Design the grip for a hand-moved stick that works through the lid of a small vacuum bell. The user swings, slides and endlessly spins the stick with it, in room air.

The stick is 4.75 mm across and ends in a shoulder; its last 0.6 mm narrows to 4.4 mm. Above the shoulder come a neck, 2.3 mm across and 1.5 mm long, and then an M3 thread that ends 8 mm above the shoulder. Nothing may stand more than 150 mm above the shoulder.

A 15 N sideways push anywhere on the grip must bend nothing. Keep it light: air pressure and the other pieces already pull the stick inwards with about 2.5 N, and only seal friction, estimated at 6 N or more, holds it. It must not unscrew as the stick is spun, yet must come off for seal changes. Quantity: 50 a year.

Weight picks the material. In 6061 aluminium this handle is 56 g and brings the inward pull to about 3.1 N, half the lowest friction expected. In steel it would weigh about 160 g and bring the pull to 4.1 N.

It is a plain cylinder, 22 mm across and 55 mm long, turned from bar and left bright.

The mouth is a 4.8 mm socket, 8 mm deep, that fits over the stick's full diameter and takes the side load. With the thread alone, the stick's 2.3 mm neck would see 15 × 55 / 1.2 = 690 MPa; its full diameter sees 15 × 55 / 10.5 = 79 MPa.

The M3 thread runs on to 17 mm and its drilling to 18.5 mm, so the stick's shoulder meets the socket floor before its end can bottom. About 6 mm of thread engages, two diameters, which suits aluminium. Removable threadlocker holds it against spinning both ways.

The part in OpenSCAD (millimetres):

```openscad
// Handle, as it stands on the stick: z = 0 is its mouth, and the stick's shoulder seats at z = 8.

$fn = 96;

EDGE = 0.5;
GUIDE_BORE = 4.8;
STICK_THREAD = 3;
STICK_PITCH = 0.5;
HANDLE_D = 22;
HANDLE_H = 55;
HANDLE_SOCKET_H = 8;  // on the stick's full diameter, so that the thread is not bent
HANDLE_TAP_H = 17;
HANDLE_DRILL_H = 18.5;
eps = 0.01;

module disc(d, z0, z1) {
    translate([0, 0, z0])
        cylinder(d = d, h = z1 - z0);
}

module handle() {
    difference() {
        // chamfered at both rims
        hull() {
            disc(HANDLE_D - 2 * EDGE, 0, HANDLE_H);
            disc(HANDLE_D, EDGE, HANDLE_H - EDGE);
        }
        disc(STICK_THREAD - STICK_PITCH, -eps, HANDLE_DRILL_H);
        disc(STICK_THREAD, -eps, HANDLE_TAP_H);
        disc(GUIDE_BORE, -eps, HANDLE_SOCKET_H);
    }
}

handle();
```
